This is the driven wheel of a small toy robot, without its tyre. It turns on an acetal sleeve 2.9 mm across and 3.5 mm long, centred on the wheel's mid-plane. From that sleeve a 0.8 mm thick spoke and two sprung arms, 1.6 mm wide, reach into the wheel from 1.45 mm inboard of the mid-plane. The arms' inner radius is 2.8 mm; their noses have 1 mm radius, stand 135° apart with centres at 3.13 mm radius when free, and must turn the wheel in normal drive but click round when the toy is pushed, moving in by about 0.33 mm. A soft tyre 3 mm wide with a 10.7 mm bore is stretched on and must not creep off; round the middle of its bore runs a groove 0.4 mm deep, 1.08 mm wide at the mouth and 0.64 mm at the bottom. The slot for the wheel is 3.8 mm wide. A child leaning on the toy can load it with 50 N. Production takes 400,000 a year.

The noses stand 135° apart, three eighths of a turn, so an octagon catches both in corners at the same time. At 7.6 mm across flats, a flat pushes a nose's centre in to 2.8 mm, which is the 0.33 mm asked for. The pocket is 1.8 mm deep and takes the 1.6 mm arms; a 1.2 mm web closes it.

The wheel runs on acetal, so it is moulded in PA6: unlike plastics wear each other less. The hub has a 3.1 mm bore and is 4.6 mm across, which leaves the arms 0.5 mm to flex. It starts 0.1 mm clear of the spoke and stands out 0.25 mm on the far side for a longer bearing.

The rim is 11 mm across, so the tyre sits on it stretched by 3 %. A rib 0.4 mm high round its middle, 1 mm wide at the foot and 0.6 mm at the top, fits the tyre's groove and keeps the tyre from walking off. The mould parts on that rib, where the tyre hides the line.

The model, in build123d:

```python
"""Wheel. Hub, web and rim, with the clutch's octagon in its inner face; a rib round the rim keeps the tyre on"""

from build123d import *

UP = (Align.CENTER, Align.CENTER, Align.MIN)
TYRE_W = 3
RIM_D = 11
RIM_RIB = (11.8, 1)
WHEEL_WEB = 1.2
HUB_D = 4.6
HUB_L = 3.5
SLEEVE_D, SLEEVE_PLAY, CLUTCH_FLATS, CLUTCH_POCKET = 2.9, 0.2, 8, 7.6  # the sleeve swells as the axle is pressed in
CLUTCH_SPOKE = (1.8, 0.8)
CLUTCH_Z = 0.05 - TYRE_W / 2


def shape(*points):
    return Face(Wire.make_polygon(points))


def lead_in(d, at, way, size=0.3):
    """The chamfer at the mouth of a hole that runs from at along way."""
    return Solid.make_cone(d / 2 + 2 * size, d / 2 - 0.1, 2 * size + 0.1, Plane(Vector(at) - Vector(way) * size, z_dir=way))


bore, rim, rib, w = (SLEEVE_D + SLEEVE_PLAY) / 2, RIM_D / 2, RIM_RIB[0] / 2, TYRE_W / 2
half = ((rim - 0.2, w), (rim, w - 0.2), (rim, RIM_RIB[1] / 2), (rib, RIM_RIB[1] / 2 - 0.2))
with BuildPart() as wheel:
    with BuildSketch(Plane.XZ):
        add(shape((0, w), *half, *((r, -z) for r, z in half[::-1]), (0, -w)))
    revolve(axis=Axis.Z)
    with BuildSketch(Plane.XY.offset(-w)):
        RegularPolygon(CLUTCH_POCKET / 2, CLUTCH_FLATS, major_radius=False, rotation=180 / CLUTCH_FLATS)
    extrude(amount=TYRE_W - WHEEL_WEB, mode=Mode.SUBTRACT)
    chamfer(wheel.faces().sort_by(Axis.Z)[0].inner_wires()[0].edges(), 0.2)
    hub_z = CLUTCH_Z + CLUTCH_SPOKE[1] + 0.1
    with Locations((0, 0, hub_z)):
        Cylinder(HUB_D / 2, HUB_L / 2 - hub_z, align=UP)
    Hole(bore)
    add(lead_in(2 * bore, (0, 0, hub_z), (0, 0, 1), 0.15), mode=Mode.SUBTRACT)

result = wheel.part
```
